Background: a drone's clockwise rotor blade is too thick at its root to mould in one shot. This insert goes into the blade's mould first and fills the middle of the thick part. Distances run from the blade's pivot.

- Blade around it, in glass-filled nylon: 30 mm wide and 10 thick up to 14 mm out, and round behind the pivot. It is 9.6 mm thick at 24 mm, 7.8 at 42, 5.4 at 66 and 4.5 at 95.
- The blade twists from 0° at 14 mm to 11° at 42 and 19° at 66.
- A 12.2 mm hole passes through both at the pivot.
- No wall of insert or blade may exceed 4.5 mm.
- The insert must stay centred while plastic flows round it, and become one with the blade, which pulls 3.5 kN at full speed.
- Needed: 1,200 a year.

The core splits one thick section into three thin ones. At the root it is 3.8 mm thick, which leaves 3.1 mm of blade above and below. It is 24 mm wide there, so 3 mm remains at each side. Farther out it thins with the blade, to 2.8, 1.6 and 1.2 mm, and it stops at 95 mm, where the blade itself is down to 4.5 mm. About 33 mm out, a strip of blade behind its trailing edge is still more than 5 mm thick, so the core has to be widened there.

It follows the blade's twist and camber, so the skins stay even. Five pips, 2 mm across, stand out on both faces as far as the blade's surface. They touch the mould's two halves and hold the core midway between them while the second shot flows. Sideways, with only the mould's pin in the 12.2 mm hole to hold it, the flow could swing the core round that pin and off centre: 24 mm out, its long edges lie 3.1 mm inside the blade's. So each long edge has one more pip there, 2 mm across and 3.1 mm long, which reaches the blade's edge and meets the mould's wall. These two pips lie on the core's parting line, so its mould needs no slides for them. The blade's model needs a hole for each, 2 mm across and 3.1 mm deep, which I've asked of its designer.

I use the blade's own material, PA6-GF30, and put the core in hot, so that the surfaces fuse and both shrink alike. Its edges have 2° of draft both ways for a simple two-part mould.

CAD program (CadQuery, mm):

```python
"""Blade core CW."""

import math
import cadquery as cq


def tan(angle):
    return math.tan(math.radians(angle))


PIVOT_D = 12
ROOT_W = 30
ROOT_L = 14
ROOT_T = 10
BLADE_DRAFT = 2
LAND = 0.8
BLADE = [(ROOT_L, ROOT_W / 2, ROOT_W / 2, ROOT_T, ROOT_T, 0), (24, 15.2, 15.6, 9.6, 7.5, 1), (42, 18, 22, 7.8, 2.4, 11), (66, 25, 37, 5.4, LAND, 19),
         (95, 28, 44, 4.5, LAND, 19), (140, 27, 43, 4.2, LAND, 15), (200, 24, 37, 3.7, LAND, 11.5), (270, 21, 30, 3.1, LAND, 9), (325, 17, 25, 2.6, LAND, 7.5),
         (356, 12, 22, 2.2, LAND, 7), (372, 4, 19, 1.9, LAND, 6.5), (379, -4, 15, 1.7, LAND, 6.5)]
AEROFOIL = [(0, 0, 0), (0.1, 0.5, -0.25), (0.35, 0.68, -0.32), (0.7, 0.45, -0.15), (1, 0, 0)]  # along the chord, upper and lower skin
CORE = [(0.1, 0.9, 3.8), (0.1, 0.9, 3.8), (0.08, 0.72, 2.8), (0.12, 0.58, 1.6), (0.25, 0.45, 1.2)]  # at each station: its edges along the chord, and its thickness
CORE_CAMBER, CORE_PIPS, PIP_D = 0.16, [(9, 7), (9, -7), (-9, 0), (54, 0), (84, 3)], 2  # the pips hold it in the middle of the blade's mould


def blade_point(row, hand, chord, lift=0):
    x, lead, trail, *_, pitch = row
    y = lead - (lead + trail) * chord
    return cq.Vector(x, hand * y, y * tan(pitch) + lift)


def blade_section(row, hand):
    """An aerofoil between two edges, which are drafted both ways from the chord."""
    thickness, edge = row[3:5]
    inset = edge / 2 * tan(BLADE_DRAFT)
    x, lead, trail, *rest = row
    drafted = (x, lead - inset, trail - inset, *rest)
    upper, lower = ([blade_point(drafted, hand, p[0], s * edge / 2 + (thickness - edge) * p[k]) for p in AEROFOIL] for s, k in ((1, 1), (-1, 2)))
    stations, nose, tail = [p[0] for p in AEROFOIL], blade_point(row, hand, 0), blade_point(row, hand, 1)
    return cq.Wire.assembleEdges([
        cq.Edge.makeSpline(upper, parameters=stations), cq.Edge.makeLine(upper[-1], tail), cq.Edge.makeLine(tail, lower[-1]),
        cq.Edge.makeSpline(lower[::-1], parameters=[1 - s for s in stations[::-1]]), cq.Edge.makeLine(lower[0], nose), cq.Edge.makeLine(nose, upper[0])])


def blade_root(width, thickness):
    """Round behind the pivot, and drafted both ways from its middle."""
    face = width / 2 - thickness / 2 * tan(BLADE_DRAFT)
    flank = [(face, -thickness / 2), (width / 2, 0), (face, thickness / 2)]
    back = (
        cq.Workplane("YZ")
        .polyline([(0, -thickness / 2), *flank, (0, thickness / 2)]).close()
        .revolve(180, (0, 0, 0), (0, 1, 0))
    )
    return (
        cq.Workplane("YZ")
        .polyline([*flank, *[(-y, -z) for y, z in flank]]).close()
        .extrude(ROOT_L)
        .union(back)
    )


def blade_body(hand):
    """The root is solid, and runs into the aerofoil without a step."""
    aerofoil = cq.Solid.makeLoft([blade_section(row, hand) for row in BLADE])
    eye = cq.Workplane("XY").circle((PIVOT_D + 0.2) / 2).extrude(ROOT_T, both=True)
    return cq.Workplane(obj=aerofoil).union(blade_root(ROOT_W, ROOT_T)).cut(eye)


def core_section(row, core, hand):
    """Its corners, from the leading edge over the top; the fourth is the trailing edge."""
    nose, tail, thickness = core
    lift, inset = CORE_CAMBER * (row[3] - row[4]), thickness / 2 * tan(BLADE_DRAFT)
    return [blade_point(row, hand, chord, lift + s * thickness / 2) + cq.Vector(0, hand * inset * way * abs(s), 0)
            for chord, s, way in ((nose, 0, -1), (nose, 1, -1), (tail, 1, 1), (tail, 0, 1), (tail, -1, 1), (nose, -1, -1))]


def core_body(hand):
    """With its pips run on past the blade's skins."""
    sections = [cq.Wire.makePolygon(core_section(row, core, hand), close=True) for row, core in zip(BLADE, CORE)]
    pips = (
        cq.Workplane("XY")
        .pushPoints([(x, hand * y) for x, y in CORE_PIPS])
        .circle(PIP_D / 2)
        .extrude(ROOT_T, both=True)
    )
    row = BLADE[1]  # a bar along the chord here leaves a pip on each long edge, so that the core can't swing round the pivot
    lead, trail = (blade_point(row, hand, chord, CORE_CAMBER * (row[3] - row[4])) for chord in (0, 1))
    bar = (
        cq.Workplane(cq.Plane(origin=trail, normal=lead - trail))
        .workplane(offset=-1)
        .circle(PIP_D / 2)
        .extrude((lead - trail).Length + 2)
    )
    return (
        cq.Workplane(obj=cq.Solid.makeLoft(sections, True))
        .union(blade_root(ROOT_W * (CORE[0][1] - CORE[0][0]), CORE[0][2]))
        .union(pips)
        .union(bar)
    )


hand = -1

result = core_body(hand).intersect(blade_body(hand))
```
